At each end of a garment rack, this part hangs the clothes rod from the top shelf's end truss, and must go on without tools and not lift off once the rod is fixed. Take the upper 5 mm rim's axis as datum: an equal rim lies 22 mm below and 0.75 mm further out, and 2.5 mm deck wires cross under the upper rim 14.4 mm to each side of the middle; the rod, 25 mm across, has its axis 104 mm below, and its end face, with an M6 thread and a 3 mm edge chamfer, stands 2.7 mm inward. It carries 148 N of clothes in dry rooms, should look bright, and is made 60,000 times a year.

One strip of 2.5 mm S235, formed in a progressive die and chromed, does it all. It is 24 mm wide, to pass the 26.3 mm gap between the deck wires.

The top curls over the rim with a 3.5 mm inside radius. The strip runs down outside both rims, then leans inward between 40 and 88 mm to meet the rod's end. There a lip turns under the rod and takes the weight, so the screw in its 6.6 mm hole only clamps.

An 8 mm tab, cut from the strip, bends in under the lower rim with 0.5 mm of play. The hanger goes on with its foot held out and swings in. Once the rod is screwed on, it can't swing back, and the tab stops the hook from lifting.

Lip and tab have 3 mm inside radii, and the rod's chamfer clears the lip's. The tab's window leaves two bands of 5.5 mm, the weakest place: with the rod bearing on the lip's tip, about 1.4 N·m / 11.5 mm³ = 122 MPa, against 235.

The part in FreeCAD (millimetres):

```python
"""Rod hanger."""

from math import atan2, radians, sin, tan

import FreeCAD as App
import Part
from FreeCAD import Vector

SPAN_X = 1185
TUBE_D = 25
TAPER = 1.5  # degrees a side, sleeve and collar alike
SLEEVE_D, SLEEVE_SHOWS = 31, 6
SQUEEZE = 0.03  # of the sleeve's wall on post and collar, once it is wedged
COLLAR_WALL = 1.5
RIM_D = 5
RIB_D = 6
DECK_D = 2.5
RIM_Z, TRUSS_H, RIM_MITRE = 32.5, 22, 50
SET_DOWN = 0.05  # welded wires sink together by a fifth of the thinner one; drawn just touching
RIB_Z = RIM_Z - (RIM_D + RIB_D) / 2 + SET_DOWN
DECK_Z = RIB_Z + (RIB_D + DECK_D) / 2 - SET_DOWN
END_RIM_Z = DECK_Z + (DECK_D + RIM_D) / 2 - SET_DOWN
ROD_L, ROD_DROP = 1196, 104  # drop: from the upper end rim to the rod's axis
ROD_FLANGE = 4
HANGER_W, HANGER_T, HANGER_R, HANGER_CORNER = 24, 2.5, 3, 3  # its bends lie along the strip's rolling direction
HANGER_HOOK_R, HANGER_RETURN, HANGER_LIP, HANGER_KNEES = 3.5, 8, 14, (40, 88)
HANGER_HOLE = 6.6  # the rod lies on the lip, and the screw passes freely
TAB_W, TAB_L, TAB_GAP, TAB_SLOT = 8, 5, 0.5, HANGER_T  # the tab under the lower end rim keeps the hook from lifting


def sleeve_r(z):
    return SLEEVE_D / 2 - z * tan(radians(TAPER))


def collar_r(z):
    return sleeve_r(z + SLEEVE_SHOWS) - SQUEEZE + COLLAR_WALL


def rim_offset(z):
    """How far an upper rim lies outside the line of the posts."""
    return collar_r(z) * sin(radians(RIM_MITRE))


RIM_X = SPAN_X / 2 + rim_offset(END_RIM_Z)


def hanger_corners():
    """Corners of the strip's middle below the hook, in x (outward) and z from the rim's axis."""
    outer, inner = HANGER_HOOK_R + HANGER_T / 2, ROD_L / 2 + ROD_FLANGE + HANGER_T / 2 - RIM_X
    top, bottom = RIM_D / 2 - HANGER_HOOK_R, -ROD_DROP - TUBE_D / 2 - HANGER_T / 2
    return [(outer, top), (outer, -HANGER_KNEES[0]), (inner, -HANGER_KNEES[1]), (inner, bottom), (inner - HANGER_LIP, bottom)]


def polyline(points):
    """Straight lines through points given in x and z."""
    return Part.makePolygon([Vector(px, 0, pz) for px, pz in points])


def upper_arc(cx, cz, radius, start, end):
    """Arc about (cx, cz) between two angles in degrees, counted from x towards z."""
    angles = [radians(a) for a in (start, (start + end) / 2, end)]
    points = [Vector(cx + radius * sin(radians(90) - a), 0, cz + radius * sin(a)) for a in angles]
    return Part.Arc(*points).toShape()


def extrude_outline(parts, width):
    """Solid with the given outline, its width centred on y = 0."""
    face = Part.Face(Part.Wire(parts))
    return face.extrude(Vector(0, width, 0)).translated(Vector(0, -width / 2, 0))


def edge_at(shape, point):
    """The edge whose middle lies nearest to the point."""
    return min(shape.Edges, key=lambda e: e.CenterOfMass.distanceToPoint(point))


TAB_ROOT_Z = -TRUSS_H - RIM_D / 2 - TAB_GAP - HANGER_T - HANGER_R
TAB_CUT = TAB_L + radians(90) * (HANGER_R + 0.43 * HANGER_T)  # the tab's length in the flat

(x, z), (_, knee_1), (inner, knee_2), (_, bottom), (lip, _) = hanger_corners()
half = HANGER_T / 2
middle = HANGER_R + half

# corners of the strip's two sides, mitred at the knees
mitre = half * tan(atan2(x - inner, knee_1 - knee_2) / 2)
front = [(x + half, knee_1 - mitre), (inner + half, knee_2 - mitre), (inner + half, bottom - half)]
back = [(x - half, knee_1 + mitre), (inner - half, knee_2 + mitre), (inner - half, bottom + half)]

hanger = extrude_outline(
    [
        upper_arc(0, z, x + half, 180, 0),
        polyline([(x + half, z), *front, (lip, bottom - half), (lip, bottom + half), *reversed(back), (x - half, z)]),
        upper_arc(0, z, x - half, 0, 180),
        polyline([(half - x, z), (half - x, z - HANGER_RETURN), (-x - half, z - HANGER_RETURN), (-x - half, z)]),
    ],
    HANGER_W,
)

# bends: the inside of each has the radius HANGER_R
for inside, outside in [(back[0], front[0]), (front[1], back[1]), (back[2], front[2])]:
    for (px, pz), radius in [(inside, HANGER_R), (outside, HANGER_R + HANGER_T)]:
        hanger = hanger.makeFillet(radius, [edge_at(hanger, Vector(px, 0, pz))])

# rounded corners at both ends of the strip
corners = [Vector(px, py, pz) for px, pz in [(lip, bottom), (-x, z - HANGER_RETURN)] for py in (-HANGER_W / 2, HANGER_W / 2)]
hanger = hanger.makeFillet(HANGER_CORNER, [edge_at(hanger, corner) for corner in corners])

screw_hole = Part.makeCylinder(HANGER_HOLE / 2, 2 * HANGER_W, Vector(-HANGER_W, 0, -ROD_DROP), Vector(1, 0, 0))

# the window that the tab leaves
window = Part.makeBox(
    x + HANGER_T,
    TAB_W + 2 * TAB_SLOT,
    TAB_CUT + 2 * TAB_SLOT,
    Vector(0, -TAB_W / 2 - TAB_SLOT, TAB_ROOT_Z - TAB_SLOT),
)
window = window.makeFillet(TAB_SLOT / 2, [e for e in window.Edges if abs(e.Curve.Direction.x) > 0.5])

tab_x = x - middle
tab_bottom, tab_top = TAB_ROOT_Z + HANGER_R, TAB_ROOT_Z + HANGER_R + HANGER_T
tab = extrude_outline(
    [
        polyline([(x - half, TAB_ROOT_Z), (x - half, TAB_ROOT_Z - TAB_SLOT), (x + half, TAB_ROOT_Z - TAB_SLOT), (x + half, TAB_ROOT_Z)]),
        upper_arc(tab_x, TAB_ROOT_Z, HANGER_R + HANGER_T, 0, 90),
        polyline([(tab_x, tab_top), (tab_x - TAB_L, tab_top), (tab_x - TAB_L, tab_bottom), (tab_x, tab_bottom)]),
        upper_arc(tab_x, TAB_ROOT_Z, HANGER_R, 90, 0),
    ],
    TAB_W,
)

result = hanger.cut(screw_hole).cut(window).fuse(tab).removeSplitter()
Part.show(result)
```
